- Job: carries a robot arm's base-turn actuator above its cast base, and holds the fixed half of that joint's zero mark.
- Datum: the actuator's seat and axis; heights are upward.
- Actuator: flange 190 mm, pilot 163.9 × 10 mm with an O-ring, body 163.6 mm reaching to −84. Its 18 M6 screws on a 180 mm circle, the first at 10°, stand 10 mm out of the flange. At 120° on that circle the flange has a 6.1 mm hole for a 6 mm dowel, which is pressed 5 mm into the ring.
- Base: flat top at −54 with a 190 mm bore; 16 M8 threads on a 220 mm circle, first at 11.25°. Two 6 mm dowels stand 5 mm up on that circle at 22.5° and 180°.
- A turning hub starts at +2.
- A zero gauge has 4 mm pins at −11, at 90° and 270°.
- The zero must return within 0.01° after removal.
- Loads: 1,400 N m tilting, 1,070 N m turning.
- 400 a year.

The ring stands still, so its mass of about 5 kg costs no joint torque. Steel C45 keeps the reamed holes true when the ring comes off and goes back.

It is turned: a 238 mm flange, 11 mm thick, on the base, and a 202 mm neck up to the actuator. A 189.9 mm spigot centres it. The 164 mm bore takes the 10 mm pilot, and 20 mm down it opens to 174 mm round the body. That leaves a 14 mm neck wall, where 1,400 N m gives about 4 MPa.

The M6 threads are 12 mm deep, two diameters. The M8 heads sit on the flange, 2.5 mm clear of the neck.

One dowel enters a 6.02 mm hole. The other enters a slot 9 × 6.02 mm that points at the first, so their spacing needs no close tolerance. With the dowels 216 mm apart, 0.02 mm of play at each lets the ring turn 0.005° either way from the middle, but 0.011° from stop to stop, just over the 0.01° allowed. So at every fitting, the first included, the ring must be turned clockwise against its dowels before the M8 screws are tightened.

CAD program (FreeCAD, mm):

```python
"""Base ring."""

import math

import FreeCAD as App
import Part
from FreeCAD import Vector

PILOT_FIT = 0.1  # play of a pilot in a casting, taken off the shaft
LEAD = 0.5  # lead-in chamfer
THREAD = {6: (1, 5, 6.6, 10, 5), 8: (1.25, 6.8, 9, 13, 6)}
CLOCK_ANGLE = 120  # degrees: the dowel that clocks an actuator in its housing


def polar(radius, angle):
    return radius * math.cos(math.radians(angle)), radius * math.sin(math.radians(angle))


class Ring:
    """Screws on a bolt circle."""

    def __init__(self, pcd, count, m, length, start=0, dowels=()):
        self.pcd = pcd
        self.count = count
        self.m = m
        self.length = length
        self.start = start
        self.dowels = dowels  # a dowel stands after each of these screws; they are not opposite, so that the parts go together one way only

    @property
    def points(self):
        return [polar(self.pcd / 2, self.start + 360 * k / self.count) for k in range(self.count)]

    @property
    def dowel_points(self):
        return [polar(self.pcd / 2, self.start + 360 * (k + 0.5) / self.count) for k in self.dowels]


class Actuator:
    """One size of hollow actuator. z runs toward the output, from the face that sits on the housing."""

    def __init__(self, mount, dowel, ring_top, body):
        self.mount = mount
        self.dowel = dowel
        self.ring_top = ring_top
        self.body = body
        self.clock_at = polar(mount.pcd / 2, CLOCK_ANGLE)


A45 = Actuator(Ring(180, 18, 6, 60, 10), 6, 50, 164)
PILOT_LENGTH = 20
DOWEL_DEPTH = 5
DOWEL_RUN = 0.6
DOWEL_GRIP = 0.02
ZERO_PLAY = 0.02  # of the two dowels that tie a ring with zero holes to the part that it stands for
PAD_SLOT = (20, 5.5, 1.5)
MARK = (4, 4.5)
MARK_BACK = 11
S_SEAT = 150
BODY_TOP = 96
BASE_RING = Ring(220, 16, 8, 25, 11.25, dowels=(0, 7))
BASE_RING_D, BASE_RING_T, NECK, BASE_PILOT, BASE_SPIGOT = 238, 11, 202, 190, 5
DOWEL_SLOT = 9  # length of the ring's slot for its second dowel; it points at the first, so that their distance is free and the zero is kept


def chamfered(points):
    """An outline whose corners (u, v, c) are cut back by c."""
    out = []
    for k, p in enumerate(points):
        if len(p) == 2:
            out.append(p)
            continue
        for q in (points[k - 1], points[(k + 1) % len(points)]):
            share = p[2] / math.dist(p[:2], q[:2])
            out.append((p[0] + (q[0] - p[0]) * share, p[1] + (q[1] - p[1]) * share))
    return out


def turn(points):
    """Revolves an outline of (radius, z) about the z axis."""
    corners = [Vector(r, 0, z) for r, z in chamfered(points)]
    outline = Part.Face(Part.makePolygon(corners + corners[:1]))
    return outline.revolve(Vector(0, 0, 0), Vector(0, 0, 1), 360)


def frame(origin, x_dir, z_dir):
    """The placement with this origin, x and z direction."""
    return App.Placement(origin, App.Rotation(x_dir, z_dir.cross(x_dir), z_dir, "ZXY"))


def rods(body, points, dia, z0, z1, place=App.Placement()):
    """Cuts plain holes between two heights."""
    tools = [Part.makeCylinder(dia / 2, abs(z1 - z0), Vector(x, y, min(z0, z1))) for x, y in points]
    return body.cut([tool.transformed(place.toMatrix()) for tool in tools])


def run_on(m):
    """How much deeper than its thread a blind hole is drilled."""
    return 1.6 * THREAD[m][0]


def tapped(body, points, m, z, depth):
    """Blind tapped holes from the face at z; the depth has the sign of their way."""
    body = rods(body, points, m, z - math.copysign(1, depth), z + depth)
    return rods(body, points, THREAD[m][1], z, z + depth + math.copysign(run_on(m), depth))


def thread_depth(m, length, grip):
    """The thread under a screw that passes grip of other parts."""
    return length - grip + 2 * THREAD[m][0]


def mount_depth(a):
    return thread_depth(a.mount.m, a.mount.length, a.ring_top)


def cut_clock_hole(body, a):
    return rods(body, [a.clock_at], a.dowel - DOWEL_GRIP, 1, -DOWEL_DEPTH - DOWEL_RUN)


def zero_dowel_hole(a):
    return a.dowel + ZERO_PLAY


def cut_marks(body, places, size=MARK):
    """The reamed holes that give an axis's zero."""
    for place in places:
        body = rods(body, [(0, 0)], size[0], 1, -size[1], place)
    return body


def cut_slot(body, place, size):
    length, width, depth = size
    u, r = (length - width) / 2, width / 2
    outline = Part.Wire([
        Part.LineSegment(Vector(-u, -r, -depth), Vector(u, -r, -depth)).toShape(),
        Part.Arc(Vector(u, -r, -depth), Vector(u + r, 0, -depth), Vector(u, r, -depth)).toShape(),
        Part.LineSegment(Vector(u, r, -depth), Vector(-u, r, -depth)).toShape(),
        Part.Arc(Vector(-u, r, -depth), Vector(-u - r, 0, -depth), Vector(-u, -r, -depth)).toShape(),
    ])
    slot = Part.Face(outline).extrude(Vector(0, 0, depth + 1))
    return body.cut(slot.transformed(place.toMatrix()))


def round_places(radius, z, angle, along=1):
    """Two opposite places on a turned ring, with x along its axis."""
    return [frame(Vector(*polar(radius, a), z), Vector(0, 0, along), Vector(*polar(1, a), 0)) for a in (angle, angle + 180)]


def slot_place(mark):
    """The middle of the slot that runs from a zero hole away from the seam."""
    return mark * App.Placement(Vector((PAD_SLOT[0] - PAD_SLOT[1]) / 2, 0, 0), App.Rotation())


def base_ring_outline():
    """In the frame of the S actuator."""
    bore, low, spigot = A45.body / 2, BODY_TOP - S_SEAT, (BASE_PILOT - PILOT_FIT) / 2
    return [(bore, 0, LEAD), (bore, -PILOT_LENGTH), (bore + 5, -PILOT_LENGTH - 5), (bore + 5, low - BASE_SPIGOT, LEAD), (spigot, low - BASE_SPIGOT, LEAD), (spigot, low),
            (BASE_RING_D / 2, low, LEAD), (BASE_RING_D / 2, low + BASE_RING_T, 1), (NECK / 2, low + BASE_RING_T), (NECK / 2, 0, 1)]


BASE_MARKS = round_places(NECK / 2, -MARK_BACK, 90, -1)
ROUND_DOWEL, SLOT_DOWEL = BASE_RING.dowel_points
BASE_SLOT = (DOWEL_SLOT, zero_dowel_hole(A45), DOWEL_DEPTH + DOWEL_RUN)
BASE_SLOT_PLACE = frame(Vector(*SLOT_DOWEL, BODY_TOP - S_SEAT), (Vector(*ROUND_DOWEL, 0) - Vector(*SLOT_DOWEL, 0)).normalize(), Vector(0, 0, -1))

low = BODY_TOP - S_SEAT
ring = turn(base_ring_outline())
ring = tapped(ring, A45.mount.points, A45.mount.m, 0, -mount_depth(A45))
ring = rods(ring, BASE_RING.points, THREAD[BASE_RING.m][2], low - 1, low + BASE_RING_T + 1)
ring = cut_clock_hole(ring, A45)
ring = rods(ring, [ROUND_DOWEL], zero_dowel_hole(A45), low - 1, low + DOWEL_DEPTH + DOWEL_RUN)
ring = cut_slot(ring, BASE_SLOT_PLACE, BASE_SLOT)
for mark in BASE_MARKS:
    ring = cut_slot(ring, slot_place(mark), PAD_SLOT)
ring = cut_marks(ring, BASE_MARKS)

result = ring.removeSplitter()
Part.show(result)
```
